A delivery robot's electronics, about 2 kg, must go in as one unit and be wired from above before the deck closes over them. Origin: on the ground midway between the drive wheels; y rearward, z up, mm.
- Rests on two flanges at z = 175, with M5 weld nuts at (±131, 20) and (±131, 196).
- Deck's underside at z = 275. Pillars, 20 in diameter, at (±177, −65) and (±177, 135). Spring caps, 50 in diameter, stand on the flanges at (±140, −80). Ahead of the tray the lidar's plate lies at the same height and ends at y = −106.
- Carries a motor drive (150 x 97), a computer (105 x 130), boards of 110 x 130 and 100 x 56, and a 40 mm speaker.
- Rear: a 60 mm fan, a 19 mm power button, a 12 mm charging socket. The rear skin bears on a face at y = 262, with M4 screws at x = ±79, z = 200.
- Six leads from the deck are plugged in from the sides: three M12 and three M8 sockets.
- The battery's two leads, 7 and 3 mm thick, come up from below at (97, −16).
- 1,000 a year.

Floor, rear panel and socket panels can all come from one blank, so the tray is laser-cut 3 mm 5052-H32, an aluminium that bends well, with three edges turned up.

The rear edge forms a panel 176 mm wide with its face at y = 262. It holds fan, button and charging socket, takes the skin's two screws, and ends at z = 257, 18 mm below the deck. Slots of 7.5 mm in front of the fan let its air through, but are no finger guard by themselves: the blades turn about 7 mm behind the panel's face, and ISO 13857 asks 20 mm behind slots of 6 to 8 mm. The rear skin is only half a guard. Its vents are 4.6 mm wide and some 20 mm from the blades, where 10 mm is enough, but its opening for button and socket, 68 x 32 mm, ends 12 mm beside the nearest slot, and a finger can reach round to it. So the slots must be cut 4 mm wide, for which 2 mm is enough; seven of them, 7 mm apart, keep about four fifths of the open area. With the slots as drawn, the robot must also be switched off before the skin comes off.

At each side a wing 88 mm long stands at |x| = 165 with three sockets at z = 222, so the plugs go in from outside with the deck in place. The wings run from y = −46 to 42, between the pillars. Ahead of them the floor narrows to |x| = 111, 4 mm clear of the spring caps.

Drive, computer, fan and skin are screwed into clinched nuts, and the boards stand on clinched standoffs, since 3 mm gives little thread. A 22 mm hole lets the battery's leads through.

The model, in CadQuery:

```python
"""Electronics tray. It is screwed down and wired from above, before the upper body goes on. Its end is bent up as the rear panel, and a wing at each side.
Here z = 0 is the tray's underside, 175 above the ground; x and y are the robot's. PANEL_Z, LEAD_Z and SHELL_SCREW_Z count from the ground."""

import cadquery as cq

SHELL_SCREW_X, SHELL_SCREW_Z = 79, 200  # two screws hold the rear shell, from behind
SHEET = 3
BOGIE_X = 140
WEB_TOP = 175
CLINCH_HOLE, STANDOFF_HOLE = 5.4, 4.2  # for self-clinching nuts M4 and standoffs M3
SPRING_CAP_D = 50
PLATE_END = -106
BAY_W, PANEL_Y, PANEL_W, PANEL_H = 300, 262, 176, 82  # the tray lies on the webs' flanges, between the pillars
BAY_SCREWS = [(s * 131, y) for s in (1, -1) for y in (20, 196)]
WING_X, WING_Y, WING_W, WING_H, LEAD_Z = 165, -2, 88, 63, 222  # a wing is bent up at each side, with the sockets of the upper body's leads at this height
LEADS = {"stop": (1, -30, 12), "release": (1, 0, 8), "left lights": (1, 28, 8), "pod": (-1, -30, 12), "head": (-1, 0, 12), "right lights": (-1, 28, 8)}  # side, y and size
SOCKET_SIZES = {12: (16, 1.5, 10, 20, 3, 9, 19, 3), 8: (10, 0.75, 8, 13, 2, 7, 12, 2.5)}  # IEC 61076-2, M12 and M8: panel thread, pitch, length; flange and its thickness; tail; nut
DRIVE_AT = (0, -55)
DRIVE_HOLES = (140, 70)
COMPUTER_AT = (-66, 140)
COMPUTER_HOLES = (80, 120)
POWER, POWER_AT = (110, 130), (66, 150)
SAFETY, SAFETY_AT = (100, 56), (0, 36)
BOARD_INSET = 4.5
SPEAKER_AT, SPEAKER_HOLES = (85, 22), 33
GROMMETS, GROMMET_D = {"left": (97, -122), "right": (-97, -122), "strips": (60, -122), "battery": (97, -16)}, 22
PANEL_Z, FAN_X, FAN_HOLES, SWITCH_X, SOCKET_X = 224, -36, 50, 20, 54
CLEAR = {3: 3.4, 4: 4.5, 5: 5.5, 6: 6.6, 8: 9}  # clearance holes


def grid(dx, dy, at=(0, 0)):
    """The four corners of a hole pattern."""
    return [(at[0] + i * dx / 2, at[1] + j * dy / 2) for i in (-1, 1) for j in (-1, 1)]


def board_holes(size, at=(0, 0)):
    return grid(size[0] - 2 * BOARD_INSET, size[1] - 2 * BOARD_INSET, at)


def mirrored(half):
    """A whole outline from its half on the +x side."""
    return half + [(-p[0], *p[1:]) for p in reversed(half) if p[0]]


SHELL_SCREWS = [(s * SHELL_SCREW_X, SHELL_SCREW_Z) for s in (1, -1)]


def flat_sheet(corners):
    """A flat sheet with corners (x, y) or (x, y, radius)."""
    body = cq.Workplane("XY").polyline([c[:2] for c in corners]).close().extrude(SHEET)
    for x, y, *radius in corners:
        if radius:
            body = body.edges(cq.selectors.NearestToPointSelector((x, y, SHEET / 2))).fillet(radius[0])
    return body


UNIT_SCREWS = grid(*DRIVE_HOLES, DRIVE_AT) + grid(*COMPUTER_HOLES, COMPUTER_AT)
STANDOFFS = board_holes(POWER, POWER_AT) + board_holes(SAFETY, SAFETY_AT)
SPEAKER_SCREWS = grid(SPEAKER_HOLES, SPEAKER_HOLES, SPEAKER_AT)
FAN_SCREWS = grid(FAN_HOLES, FAN_HOLES, (FAN_X, PANEL_Z))


def bend_up(y, top, width):
    """An upturned end of the plate, with its outer face at y."""
    inner, bend, root = y - SHEET, y - 2 * SHEET, y - 2 * SHEET - 1
    return (
        cq.Workplane("YZ")
        .moveTo(root, 0)
        .lineTo(bend, 0)
        .tangentArcPoint((y, 2 * SHEET), relative=False)
        .lineTo(y, top)
        .lineTo(inner, top)
        .lineTo(inner, 2 * SHEET)
        .tangentArcPoint((bend, SHEET), relative=False)
        .lineTo(root, SHEET)
        .close()
        .extrude(width / 2, both=True)
        .faces(">Z")
        .edges("|Y")
        .fillet(4)
    )


half, shoulder = BAY_W / 2, 222
neck, root, (start, end) = BOGIE_X - SPRING_CAP_D / 2 - 4, WING_X - 2 * SHEET, (WING_Y - WING_W / 2, WING_Y + WING_W / 2)
plate = flat_sheet(mirrored([(neck, PLATE_END + 1, 6), (neck, start, 10), (root, start), (root, end), (half, end, 3), (half, shoulder - 16, 10), (half - 16, shoulder, 10),
                             (PANEL_W / 2, shoulder, 6), (PANEL_W / 2, PANEL_Y - 2 * SHEET)]))
plate = plate.union(bend_up(PANEL_Y, PANEL_H, PANEL_W))
for angle in (90, -90):
    wing = bend_up(WING_X, WING_H, WING_W).rotate((0, 0, 0), (0, 0, 1), angle).translate((0, WING_Y, 0))
    plate = plate.union(wing)

for side, y, size in LEADS.values():
    socket = cq.Workplane("YZ", origin=(side * WING_X, 0, 0)).center(y, LEAD_Z - WEB_TOP)
    plate = plate.cut(socket.circle((SOCKET_SIZES[size][0] + 0.2) / 2).extrude(-side * SHEET))
for points, d in ((BAY_SCREWS, CLEAR[5]), ([GROMMETS["battery"]], GROMMET_D), ([SPEAKER_AT], 34), (UNIT_SCREWS, CLINCH_HOLE), (STANDOFFS, STANDOFF_HOLE), (SPEAKER_SCREWS, 3)):
    plate = plate.cut(cq.Workplane("XY").pushPoints(points).circle(d / 2).extrude(SHEET))

panel = cq.Workplane("XZ", origin=(0, PANEL_Y, -WEB_TOP))
for points, d in ((FAN_SCREWS + SHELL_SCREWS, CLINCH_HOLE), ([(SWITCH_X, PANEL_Z)], 19.2), ([(SOCKET_X, PANEL_Z)], 12.2)):
    plate = plate.cut(panel.pushPoints(points).circle(d / 2).extrude(SHEET))
# the fan's air slots; to keep fingers out they must be 4 mm wide
for k, length in enumerate((36, 50, 54, 50, 36), -2):
    plate = plate.cut(panel.pushPoints([(FAN_X + 10.5 * k, PANEL_Z)]).slot2D(length, 7.5, 90).extrude(SHEET))

result = plate
```
